A toy robot wears a short ribbed hose on its right shoulder, purely for looks. It arches from the top of the shoulder to a fitting near the neck. Both ends enter bores that lie on the seam between the front and back shells, so the hose is laid in before the shells close.

Measured from the first bore's mouth, in the plane of the seam:

- First bore: straight down, 2.3 mm across. From 1 to 2 mm deep it widens to a pocket of 3.3.
- Second bore: its mouth is 12.9 mm inward and 6.0 up. It runs inward and down, 42° below level and 2.3 across, through the 1.6 mm wall of a hollow fitting. That is 2.1 mm along the bore, with 4 mm of room behind it.
- A child's fingers will pull at the arch; it must not come out, and nothing else holds it.
- It should look like a corrugated pipe of about 3.5 mm.
- Indoor use; 100,000 a year.

A real flexible tube would have to be cut and held in shape while the shells close. A stiff ABS moulding keeps its arch and drops into the seam in one move. It is painted silver.

The path leaves the shoulder upright for 1.9 mm, then bends through 132° at a 7 mm radius, which brings it into line with the second bore.

At the first end a 2.2 mm neck carries a head of 3.2 x 0.8 mm. The shells shut round it in the pocket, so a pull can't draw it out. The second neck is 5.2 mm long and carries a head of 3.2 x 0.8 mm too. It starts 1.6 mm outside the fitting and passes 2.1 mm of wall, so the head lies in the hollow, 1.5 mm behind the wall. The bore runs aslant through the wall, so the head's near edge comes back by 1.3 mm and clears it by 0.2. Its far edge reaches 3.6 mm into the 4 mm of room.

A plain neck of 4.4 mm would fail the need to stay in: only 2.8 mm of it goes into the fitting, and it slides free once the arch is bent open by that much. A child's fingers can do that, for the 2.2 mm neck at the first end yields at about 42 N mm (1.05 mm³ x 40 MPa) and the arch stands 9 mm above it. The head is 0.9 mm wider than the 2.3 mm bore, so it can't follow. A pull test must still show that the necks themselves hold.

Thirteen ribs of 3.5 mm stand about 1.35 apart. Their sloping flanks run into each other, so the hose is nowhere thinner than about 2.3 mm between them. All sections are round and centred on one plane, so the tool parts there and needs no slide.

The model, in FreeCAD:

```python
"""Right hose, drawn in its place on the robot: x points to the robot's left, z up from the floor, and the seam is at y = 0.
The first bore's mouth is at (-35.4, 0, 246.5); inward is +x."""

import math

import FreeCAD as App
import Part
from FreeCAD import Vector

NECK_Z = 246.5
HOSE_D, HOSE_CORE, HOSE_HEAD, HOSE_PITCH = 3.5, 2.2, 3.2, 1.3
# it rises at its -x end, and bends over to the angle "end"
centre, radius, end = (-28.4, 248.4), 7, 48
lead_in, lead_out = 248.4 - NECK_Z, 0
necks, heads = (1.1, 5.2), (0.8, 0.8)  # the second head lies behind the fitting's wall
hose_length = math.radians(180 - end) * radius


def polar(radius, degrees, u=0.0, v=0.0):
    return u + radius * math.cos(math.radians(degrees)), v + radius * math.sin(math.radians(degrees))


def lathe(plane, profile):
    """A turned body about the plane's normal through its origin, from (diameter, height) corners."""
    corners = [(0, profile[0][1]), *profile, (0, profile[-1][1])]
    spots = [Vector(d / 2 * math.cos(1), d / 2 * math.sin(1), h) for d, h in corners]
    body = Part.Face(Part.makePolygon(spots + spots[:1])).revolve(Vector(0, 0, 0), Vector(0, 0, 1), 360)
    body.Placement = plane
    return body


def along(s):
    """The plane across the hose, so far from the start of its bend."""
    turn = 180 - math.degrees(min(max(s, 0), hose_length) / radius)
    x, z = polar(radius, turn, *centre)
    way = Vector(math.sin(math.radians(turn)), 0, -math.cos(math.radians(turn)))
    origin = Vector(x, 0, z) + way * (min(s, 0) + max(s - hose_length, 0))
    x_dir = Vector(0, 1, 0)
    return App.Placement(origin, App.Rotation(x_dir, way.cross(x_dir), way, "ZXY"))


def hose_ends():
    """The planes at which it enters the torso, looking inward."""
    turned = App.Placement(Vector(0, 0, 0), App.Rotation(Vector(1, 0, 0), 180))
    return along(-lead_in) * turned, along(hose_length + lead_out)


first, last = 0.9 - lead_in, hose_length + lead_out - 0.9
count = round((last - first) / HOSE_PITCH)
rib_profile = [(HOSE_CORE - 0.3, -0.85), (HOSE_D, -0.2), (HOSE_D, 0.2), (HOSE_CORE - 0.3, 0.85)]
ribs = [lathe(along(first + (last - first) * k / count), rib_profile) for k in range(count + 1)]
plugs = [lathe(plane, [(HOSE_CORE, -0.7), (HOSE_CORE, neck), (HOSE_HEAD, neck), (HOSE_HEAD, neck + head)])
         for plane, neck, head in zip(hose_ends(), necks, heads)]

result = ribs[0].multiFuse(ribs[1:] + plugs).removeSplitter()
Part.show(result)
```
